A waste tank for spent HF and HCl stands on runners inside a wet bench and is slid out to the rear, empty, for service. Design the part that keeps it straight; one stands on each side, so 40 a year.

Datum: x from the bench's middle, y back from its front face, z up from the floor. The tank fills x -789 to -319 and y 200 to 1100, with flat sides and its underside at z 77. The room's polypropylene floor is at z 62. To the right a bulkhead stands at x -312; to the left the cabinet wall is at x -818. The tank leaves through an opening in the back, at y 1128, with 4 mm free on each side.

A drain hole of 20 mm pierces the bulkhead at floor level, at y 1080, and any leak must reach it. The empty tank weighs about 15 kg; allow a sideways push equal to that, 150 N.

The tight side decides the thickness. Between tank and bulkhead there are 7 mm, so a 6 mm strip leaves 1 mm for the tank to slide. The same strip serves on the left, and the tank then meets its opening well inside the 4 mm it has there.

It is a plain rectangle, 870 x 30 mm, routed from polypropylene sheet, which resists the acid and welds to the floor. Standing on the floor at z 62 it reaches z 92, so it overlaps the tank's side by 15 mm.

It runs from y 180 to 1050. The front end lies 20 mm ahead of the tank. The rear end stops about 20 mm short of the drain hole, which a longer strip against the bulkhead would cover.

A push of 150 N at the top edge gives 150 x 30 = 4500 N·mm at the foot. Even if only 100 mm of the strip resisted it, the stress would be 4500 / (100 x 6² / 6) = 7.5 MPa.

The model, in build123d:

```python
"""Tank guide, drawn flat about its middle: x runs along the bench's y, y along its z, and the thickness, from z = 0 to 6, along its x."""

import math
from typing import NamedTuple
from build123d import *

class Area(NamedTuple):
    """A rectangle: (x, y) on a level piece, (x, z) on one that faces forward, (y, z) on one that faces sideways."""
    u0: float
    u1: float
    v0: float
    v1: float
    w = property(lambda a: a.u1 - a.u0)
    h = property(lambda a: a.v1 - a.v0)
    u = property(lambda a: (a.u0 + a.u1) / 2)
    v = property(lambda a: (a.v0 + a.v1) / 2)

    def grown(self, du, dv=None):
        dv = du if dv is None else dv
        return Area(self.u0 - du, self.u1 + du, self.v0 - dv, self.v1 + dv)

    def rim(self, across, up):
        """Evenly spaced places round the edge."""
        return [(self.u0 + self.w * i / (across - 1), self.v0 + self.h * k / (up - 1))
                for i in range(across) for k in range(up) if i in (0, across - 1) or k in (0, up - 1)]

    def spaced(self, pitch):
        """Places round the edge, that far apart at most."""
        return self.rim(math.ceil(self.w / pitch) + 1, math.ceil(self.h / pitch) + 1)


BASE = 50
SHEET = 12
THIN = 6
BAR = 20
HOLDING_PLAN = Area(-789, -319, 200, 1100)  # the tank, seen from above
RUNNER = Area(HOLDING_PLAN.v0 - BAR, 1050, BASE + SHEET, 77)
GUIDE = RUNNER._replace(v1=92)


def patch(area, r=0, mode=Mode.ADD):
    """A rectangle with corners of r; a slot where r is half its height."""
    with Locations((area.u, area.v)):
        if 2 * r >= area.h:
            SlotOverall(area.w, area.h, mode=mode)
        elif r:
            RectangleRounded(area.w, area.h, r, mode=mode)
        else:
            Rectangle(area.w, area.h, mode=mode)


area = GUIDE
t = THIN
r = 0
windows = ()
holes = ()

with BuildPart() as part:
    with BuildSketch():
        with Locations((-area.u, -area.v)):
            patch(area, r)
            for window, corner in windows:
                patch(window, corner, Mode.SUBTRACT)
            for d, places in holes:
                with Locations(*places):
                    Circle(d / 2, mode=Mode.SUBTRACT)
    extrude(amount=t)

result = part.part
```
